The right rear quarter of a robot's body needs a removable cover, bonded at the middle to its left half and drawn on from behind. From the axle's middle and the floor, it follows a 584 x 440 mm outline with 112 mm corners, from 92 behind to the tail and 63 to 376 up, round a deck whose edge lies 20 inside that outline; M4 threads lie in a band 6 inside the tail (79 right, 79 up) and on the flank 104 behind, 79 and 345 up. In the tail it takes half of a 110 x 64 dock block centred 150 up, whose face must stay behind a bumper that projects 22 and whose 8 mm screw sleeves pass through the shell 32 right, 135 and 165 up, a sonar with two 16 mm cans 24 apart (75 right, 225 up, screws 50 apart), and access to a frame-mounted handle 32 inside (48 right, 326 up) that seals on foam; in the flank it frames a 58 x 174 antenna cup (133 behind, 226 up), and 20 are needed a year for dusty air.

Nearly every feature here is a recess or boss in a shell with a round corner, and only 20 are made a year. Sintered PA12 gives them all in one piece without tooling. The wall is 3 mm, filled and painted outside.

The dock block sits in a well 8 mm deep with 1 mm of room round it, so the bumper touches first. The handle stays on the frame, so its well is an open collar, 70 mm square inside, that runs 30 mm inward and presses into the foam. The shell then comes off without disturbing the handle.

The sonar looks through two 16.6 mm holes and screws to two 8 mm bosses. The antenna opening flares by 4 mm a side towards the outside, and its edge is rounded, so a cloth runs in and out.

A 16 mm pad bridges the gap to the band at the low tail screw. Along the middle a rib 8 mm wide thickens the bonded joint to 9 mm. At the top the wall turns in as an 18 mm rim round the deck.

The model, in build123d:

```python
"""Right rear shell."""

import functools
import math
from build123d import *

SIDES = (1, -1)  # left, right; or front, rear
CLEAR = {3: 3.4, 4: 4.5, 5: 5.5, 6: 6.6, 8: 9, 10: 10.5}  # clearance holes, ISO 273
TAPPING_PILOT = 2.3
TAPPING_BOSS = 8
BODY_L, BODY_W, BODY_R = 584, 440, 112
BODY_LOW, BODY_TOP, BODY_EDGE = 63, 376, 10
WALL, RIM, SEAM_GAP = 3, 18, 0.6
SEAM_X = 92  # upright seams beside the side panels
SPLIT_RIB, SPLIT_RIB_W, SPLIT_RIB_LOW = 9, 8, 96
SLOT_LOW = 150
SLOT_TOP = 218
SLOT_EDGE = 5
SLOT_SIDE_X, SLOT_BACK_X, SLOT_BACK_Y = 105, 204, 55
RECESS_W, RECESS_H, RECESS_R, RECESS_Z, RECESS_EDGE = 184, 106, 28, 282, 3
RECESS_DEEP, RECESS_BACK_W, RECESS_BACK_H, RECESS_BACK_R = 42, 108, 56, 6
SCREEN_X = 273
SCREEN_Z = 261
SCREEN_TILT = 26
SONAR_Y = 75
SONAR_PITCH = 24
SONAR_D = 16
SONAR_DEEP = 12
SONAR_SCREWS = 50
REAR_SONAR_Z = 225
POCKET_X = -133
POCKET_Z = 226
POCKET_W = 58
POCKET_H = 174
POCKET_R = 12
POCKET_FLARE, POCKET_EDGE = 4, 8
SCREW_X = 104
END_SCREW_Y = 79
SCREW_LOW = 79
SCREW_HIGH = 345
BAND_INSET = 2 * WALL
CHARGE_Z = 150
CHARGE_W = 110
CHARGE_H = 64
CHARGE_SUNK = 8
CONTACT_PITCH = 30
CONTACT_SCREW = 32
CONTACT_HOLE = 8.3
ISOLATOR_Y = 48
ISOLATOR_Z = 326
ISOLATOR_SUNK = 32
KNOB_WELL = 70
KNOB_WELL_R = 7
SWITCH_GASKET_SQUEEZED = 2
HIGH = (Align.CENTER, Align.CENTER, Align.MAX)


def facing(way, at=(0, 0, 0)):
    """A plane at a point, whose z points the given way; on upright faces its y points up."""
    normal = {"+x": (1, 0, 0), "-x": (-1, 0, 0), "+y": (0, 1, 0), "-y": (0, -1, 0), "+z": (0, 0, 1), "-z": (0, 0, -1)}[way]
    return Plane(at, x_dir=(-normal[1], normal[0], 0) if way[1] != "z" else (1, 0, 0), z_dir=normal)


def outward(side):
    return "+y" if side > 0 else "-y"


def corners(x, y):
    return [(a * x, b * y) for a in SIDES for b in SIDES]


def holes(plane, spots, d, depth):
    """Holes that go from a face into the piece."""
    with BuildPart(mode=Mode.PRIVATE) as drills:
        with Locations(plane), Locations(*spots):
            Cylinder(d / 2, depth, align=HIGH)
    return drills.part


def plan(inset):
    """The body's outline from above, moved in by inset."""
    with BuildSketch(mode=Mode.PRIVATE) as outline:
        RectangleRounded(BODY_L - 2 * inset, BODY_W - 2 * inset, BODY_R - inset)
    return outline.sketch


def zone(x=(-400, 400), y=(-400, 400), z=(0, 1400)):
    """A box between limits, to cut a piece from a larger body."""
    return Solid.make_box(x[1] - x[0], y[1] - y[0], z[1] - z[0], Plane((x[0], y[0], z[0])))


SCREEN_PLANE = Plane((SCREEN_X, 0, SCREEN_Z), x_dir=(0, 1, 0), z_dir=(math.cos(math.radians(SCREEN_TILT)), 0, math.sin(math.radians(SCREEN_TILT))))
FRONT = facing("+x", (BODY_L / 2, 0, 0))
REAR = facing("-x", (-BODY_L / 2, 0, 0))
ISOLATOR_SEAT = facing("-x", (ISOLATOR_SUNK - BODY_L / 2, ISOLATOR_Y, ISOLATOR_Z))
HANDLE_SEAT = facing("-x", (ISOLATOR_SUNK - BODY_L / 2, -ISOLATOR_Y, ISOLATOR_Z))
CHARGE_SEAT, CONTACT_SCREWS = facing("-x", (CHARGE_SUNK - BODY_L / 2, 0, CHARGE_Z)), corners(CONTACT_SCREW, CONTACT_PITCH / 2)


def flank(side, x=0, z=0, inset=0):
    return facing(outward(side), (x, side * (BODY_W / 2 - inset), z))


def slot_room(grow):
    """The lidar's slot, with a V-shaped back that frees a fan of 240 degrees."""
    slant = (SLOT_BACK_X - SLOT_SIDE_X) / (BODY_W / 2 - SLOT_BACK_Y)
    shift, beyond = grow * math.hypot(1, slant), 10
    half = [(SLOT_BACK_X - grow, SLOT_BACK_Y - (shift - grow) / slant), (SLOT_SIDE_X - shift - beyond * slant, BODY_W / 2 + beyond), (BODY_L, BODY_W / 2 + beyond)]
    with BuildPart(mode=Mode.PRIVATE) as room:
        with BuildSketch(Plane.XY.offset(SLOT_LOW - grow)):
            Polygon(*half[::-1], *[(x, -y) for x, y in half], align=None)
        extrude(amount=SLOT_TOP - SLOT_LOW + 2 * grow)
    return room.part


def recess_room(grow):
    """The scoop above the slot, whose back is the screen's tilted face."""
    sill = RECESS_Z - RECESS_H / 2
    with BuildPart(mode=Mode.PRIVATE) as room:
        with BuildSketch(FRONT), Locations((0, RECESS_Z)):
            RectangleRounded(RECESS_W + 2 * grow, RECESS_H + 2 * grow, RECESS_R + grow)
        with BuildSketch(FRONT.offset(-RECESS_DEEP)), Locations((0, sill + RECESS_BACK_H / 2)):
            RectangleRounded(RECESS_BACK_W + 2 * grow, RECESS_BACK_H + 2 * grow, RECESS_BACK_R + grow)
        loft(ruled=True)
        split(bisect_by=SCREEN_PLANE.offset(-grow))
    return room.part


@functools.cache
def skin(inset):
    """The body's outer shape; with an inset, the room inside a wall of that thickness."""
    with BuildPart(mode=Mode.PRIVATE) as body:
        with BuildSketch(Plane.XY.offset(BODY_LOW - inset)):
            add(plan(inset))
        extrude(amount=BODY_TOP - BODY_LOW)
        fillet(body.edges().group_by(Axis.Z)[-1], BODY_EDGE - inset)
        add(slot_room(inset), mode=Mode.SUBTRACT)
        if not inset:
            lips = [e for e in body.edges() if e.center().X > SLOT_SIDE_X and min(abs(e.center().Z - z) for z in (SLOT_LOW, SLOT_TOP)) < 0.01]
            ends = body.edges().filter_by(Axis.Z).filter_by_position(Axis.X, SLOT_SIDE_X - 1, SLOT_SIDE_X + 1)
            fillet([e for e in (*lips, *ends) if e.center().X > SLOT_BACK_X + 1 or abs(e.center().Y) > BODY_W / 2 - 1], SLOT_EDGE)
        add(recess_room(inset), mode=Mode.SUBTRACT)
        if not inset:
            brow = body.faces().filter_by(Plane.YZ).group_by(Axis.X)[-1].sort_by(Axis.Z)[-1]
            fillet(brow.inner_wires()[0].edges(), RECESS_EDGE)
    return body.part


@functools.cache
def casing():
    """The whole thin-walled body, open below, with a rim round the deck."""
    with BuildPart(mode=Mode.PRIVATE) as shell:
        add(skin(0))
        add(skin(WALL), mode=Mode.SUBTRACT)
        with BuildSketch(Plane.XY.offset(BODY_TOP)):
            add(plan(RIM))
        extrude(amount=-WALL, mode=Mode.SUBTRACT)
    return shell.part


def split_rib(x, y, z):
    """A flange inside the wall, on which two prints are bonded."""
    with BuildPart(mode=Mode.PRIVATE) as rib:
        with BuildSketch(Plane.XY.offset(z[0])):
            add(plan(WALL / 2))
            add(plan(SPLIT_RIB), mode=Mode.SUBTRACT)
        extrude(amount=z[1] - z[0])
        add(zone(x, (y - SPLIT_RIB_W, y + SPLIT_RIB_W)), mode=Mode.INTERSECT)
    return rib.part


def end_pads(plane):
    """Pads that bear on the frame's band at the two low screws of an end."""
    spots = [(s * END_SCREW_Y, SCREW_LOW) for s in SIDES]
    return holes(plane.offset(-1), spots, 16, BAND_INSET - 1), holes(plane, spots, CLEAR[4], BAND_INSET)


def flank_holes(x, heights):
    return [holes(flank(s, x), [(0, z) for z in heights], CLEAR[4], WALL) for s in SIDES]


def sonar_mounts(plane, z):
    """The bosses for the two sonars of an end, and the holes for their cans and screws."""
    cans, screws = ([(a * SONAR_Y + b * pitch / 2, z) for a, b in corners(1, 1)] for pitch in (SONAR_PITCH, SONAR_SCREWS))
    return holes(plane.offset(-1), screws, TAPPING_BOSS, SONAR_DEEP - 1), [holes(plane, cans, SONAR_D + 0.6, WALL), holes(plane.offset(-WALL), screws, TAPPING_PILOT, SONAR_DEEP - WALL)]


def knob_well(grow):
    with BuildSketch(mode=Mode.PRIVATE) as outline:
        RectangleRounded(KNOB_WELL + 2 * grow, KNOB_WELL + 2 * grow, KNOB_WELL_R + grow)
    return outline.sketch


def rear_half(side):
    pads, pad_holes = end_pads(REAR)
    mouth = flank(side, POCKET_X, POCKET_Z)
    with BuildPart(mode=Mode.PRIVATE) as shell:
        add(casing())
        add(split_rib((-400, 0), 0, (SPLIT_RIB_LOW, BODY_TOP - BODY_EDGE)))
        add(pads)
        with BuildSketch(mouth):  # the antenna pocket's mouth flares outward
            RectangleRounded(POCKET_W + 2 * POCKET_FLARE, POCKET_H + 2 * POCKET_FLARE, POCKET_R + POCKET_FLARE)
        with BuildSketch(mouth.offset(-WALL)):
            RectangleRounded(POCKET_W, POCKET_H, POCKET_R)
        loft(mode=Mode.SUBTRACT)
        fillet(shell.faces().filter_by(Plane.XZ).sort_by(Axis.Y)[-1 if side > 0 else 0].inner_wires()[0].edges(), POCKET_EDGE)
        add([pad_holes, *flank_holes(-SCREW_X, (SCREW_LOW, SCREW_HIGH))], mode=Mode.SUBTRACT)
        bosses, sonar_holes = sonar_mounts(REAR, REAR_SONAR_Z)
        add(bosses)
        add(sonar_holes, mode=Mode.SUBTRACT)
        # Wells sink the docking contacts, the isolator and the brake handle, so that the bumper has its whole travel.
        # The last two stay on the frame, and their wells are open collars that end on its gaskets
        for mode, wall in ((Mode.ADD, WALL), (Mode.SUBTRACT, 0)):
            with BuildSketch(CHARGE_SEAT.offset(-wall)):
                RectangleRounded(CHARGE_W + 2 + 2 * wall, CHARGE_H + 2 + 2 * wall, 9 + wall)
            extrude(amount=CHARGE_SUNK + wall, mode=mode)
            with BuildSketch(*[seat.offset(SWITCH_GASKET_SQUEEZED) for seat in (ISOLATOR_SEAT, HANDLE_SEAT)]):
                add(knob_well(wall))
            extrude(amount=ISOLATOR_SUNK - SWITCH_GASKET_SQUEEZED, mode=mode)
        add(holes(CHARGE_SEAT, CONTACT_SCREWS, CONTACT_HOLE, WALL), mode=Mode.SUBTRACT)
        add(zone((-400, -SEAM_X - SEAM_GAP / 2), sorted((0, side * 400))), mode=Mode.INTERSECT)
    return shell.part


with BuildPart() as shell:
    add(rear_half(-1))

result = shell.part
```
